Needed 4,200 times a year, this hollow connector hangs a suction cup's fitting under the plate of a vacuum gripper and passes its air, from -0.6 to 2 bar. Above it is a through G1/8 thread in a 13 mm thick plate, below it a fitting with a G1/8 internal thread 8 mm deep, and at each joint a polyamide ring of 10 mm bore, 14 mm outside diameter and 1.5 mm thickness; the fitting's face must stay at least 6 mm below the plate. Both joints take 3 N m, the lower one on the bench, but in the plate the nearest neighbours stand only 17.2 mm away and access is from above, through the threaded hole.

Access decides the shape. Neighbours at 17.2 mm leave no room for a spanner, so the air passage doubles as a socket for a 5 mm key, put in from above. The socket is in the middle, 12 mm long, with a 6 mm bore leading in from each end. Both ends are alike, so either may go up.

A hexagon of 13.9 mm across flats and 6 mm high takes a 14 mm spanner on the bench and, with the two rings, sets the fitting 9 mm below the plate.

Each stud is 8 mm long: 1.5 mm in the ring and 6.5 mm in the thread. A short plain pilot centres the ring. The thinnest wall is at the thread relief, 8.3 mm outside and 5.8 mm over the socket's corners, which leaves at least 27 mm². At 3 N m the joint pulls about 1.5 kN, which is at most 56 MPa and easy for 6061-T6.

It is turned from drawn hexagon bar, one end in each chucking, then broached right through, so the chips can leave.

The model, in CadQuery:

```python
"""Double nipple. G1/8 male, alike at both ends. Origin under the hexagon."""

import math
import cadquery as cq

G18 = 9.728
POINT = 140  # drill point angle
HEX_AF = 13.9  # drawn bar of 14 h11, for a 14 mm spanner to ISO 691
HEX_FACE_D, HEX_BEVEL_D, HEX_BEVEL = 14, 16.2, 0.6  # the corners are bevelled from the face outward
DOUBLE_HEX_H, STUD_L = 6, 8  # the usual length of a G1/8 stud; its thread is stronger than its hollow neck
PILOT_L = 0.7  # centres the sealing ring
RELIEF_G18, RELIEF_L, STUD_BEVEL = 8.3, 1.6, 0.7  # thread relief
KEY_AF, KEY_PILOT = 5.05, 5.2  # socket for a 5 mm key, in the middle, so that either end may go up
KEY_WAY_D, KEY_WAY_H, KEY_MOUTH = 6, 5, 6.6  # leads the key and the broach in from each end


def point_length(d):
    """Length of a drill's point."""
    return d / 2 / math.tan(math.radians(POINT / 2))


def revolved(outline):
    """A solid of revolution about z from (radius, z) corners."""
    return cq.Workplane("XZ").polyline(outline).close().revolve(360, (0, 0, 0), (0, 1, 0))


def hexagon_outline(height):
    """A stem's hexagon from z = 0 up: its corners are bevelled at both ends."""
    return [(HEX_FACE_D / 2, 0), (HEX_BEVEL_D / 2, HEX_BEVEL), (HEX_BEVEL_D / 2, height - HEX_BEVEL), (HEX_FACE_D / 2, height)]


def hexagon_bar(af, length):
    """A hexagonal bar from the lower end up, with corners on the x axis."""
    return cq.Workplane("XY", origin=(0, 0, -STUD_L)).polygon(6, af / math.cos(math.radians(30))).extrude(length)


stud = [(G18 / 2, 0), (G18 / 2, PILOT_L), (RELIEF_G18 / 2, PILOT_L), (RELIEF_G18 / 2, PILOT_L + RELIEF_L),
        (G18 / 2, PILOT_L + RELIEF_L), (G18 / 2, STUD_L - STUD_BEVEL), (G18 / 2 - STUD_BEVEL, STUD_L), (0, STUD_L)]
top, length = DOUBLE_HEX_H + STUD_L, DOUBLE_HEX_H + 2 * STUD_L
turned = revolved([(r, -z) for r, z in reversed(stud)] + hexagon_outline(DOUBLE_HEX_H) + [(r, DOUBLE_HEX_H + z) for r, z in stud])
way_in = revolved([(0, 0), (KEY_MOUTH / 2, 0), (KEY_WAY_D / 2, (KEY_WAY_D - KEY_MOUTH) / 2), (KEY_WAY_D / 2, -KEY_WAY_H),
                   (0, -KEY_WAY_H - point_length(KEY_WAY_D))])
nipple = hexagon_bar(HEX_AF, length).intersect(turned)
# Air passage and key socket
nipple = (
    nipple
    .cut(way_in.translate((0, 0, top)))
    .cut(way_in.rotate((0, 0, 0), (1, 0, 0), 180).translate((0, 0, -STUD_L)))
    .cut(cq.Workplane("XY", origin=(0, 0, -STUD_L)).circle(KEY_PILOT / 2).extrude(length))
    .cut(hexagon_bar(KEY_AF, length))
)

result = nipple
```
